A spring balancer relieves a robot's shoulder. Its rod joins a spring plate inside the barrel to an eye on the arm. Measure from the plate's outer spring seat, z = 0, toward the eye.

Requirements:
- The plate has a 20.2 mm bore, from z = -6 to 20; a 24 mm tall M20 x 1.5 locking nut seats at z = -6.
- The eye's centre is at z = 610. Its socket, M24 x 2 and 42 deep, opens at z = 516, with a 12 mm lock nut before it.
- A greased bronze guide, 25.48 mm in bore, and a wiper slide along the rod. Over the whole stroke they cover z = 197 to 490.
- Pull of 7 to 14.4 kN, changing with every cycle; dust outside.
- 200 a year.

The pull is steady in direction but varies with each cycle, so the threads matter most. The smallest is M20 x 1.5: 14.4 kN / 272 mm² = 53 MPa, low for 42CrMo4.

The rod starts as ground 25.4 mm bar, and only its ends are turned and threaded, with the rest held in the lathe's spindle. The shank is hard chromed against dust and wear under the wiper. It runs from z = 20 to 492, just past the wiper's furthest place, so neither guide nor wiper meets the thread at work. They are pushed on from the eye's end, though, where a square edge, 0.7 mm high, could cut the wiper's lip. So the shank runs out there in a smooth cone, from 25.4 mm at z = 492 to 24 mm at z = 494.

At z = 20 the step down to 20 mm forms a shoulder that locates the plate, while the nut carries the springs' pull. The rod ends at z = -33, 3 mm beyond the nut. At the other end the M24 thread runs from z = 498 to 552. That puts 36 mm of it into the socket and leaves room for the lock nut.

The part in CadQuery (millimetres):

```python
"""Balancer rod."""

import cadquery as cq

LEAD_IN = 0.8
ROD_D = 25.4
ROD_REACH = 610
SPRING_STEP = 10  # plate and head centre each spring on a step of its own

NUT_SEAT, NUT_TALL = -6, 24  # the rod's locking nut is sunk in the plate
ROD_TIP = ROD_REACH - 58
ROD_THREADS = ((20, 1.5, NUT_SEAT - NUT_TALL - 3, NUT_SEAT + 6), (24, 2, ROD_TIP, ROD_TIP - 54))  # diameter, pitch, from its end to
SHANK_END, WIPER_CONE = ROD_TIP - 60, 2  # a smooth cone of that length leads the wiper's lip onto the shank
BALANCER_ROD = [
    (0, ROD_THREADS[0][2]),
    (10 - LEAD_IN, ROD_THREADS[0][2]),
    (10, ROD_THREADS[0][2] + LEAD_IN),
    (10, 2 * SPRING_STEP),
    (ROD_D / 2 - LEAD_IN, 2 * SPRING_STEP),
    (ROD_D / 2, 2 * SPRING_STEP + LEAD_IN),
    (ROD_D / 2, SHANK_END),
    (12, SHANK_END + WIPER_CONE),
    (12, ROD_TIP - LEAD_IN),
    (12 - LEAD_IN, ROD_TIP),
    (0, ROD_TIP),
]

result = cq.Workplane("XZ").polyline(BALANCER_ROD).close().revolve(360, (0, 0), (0, 1))
```
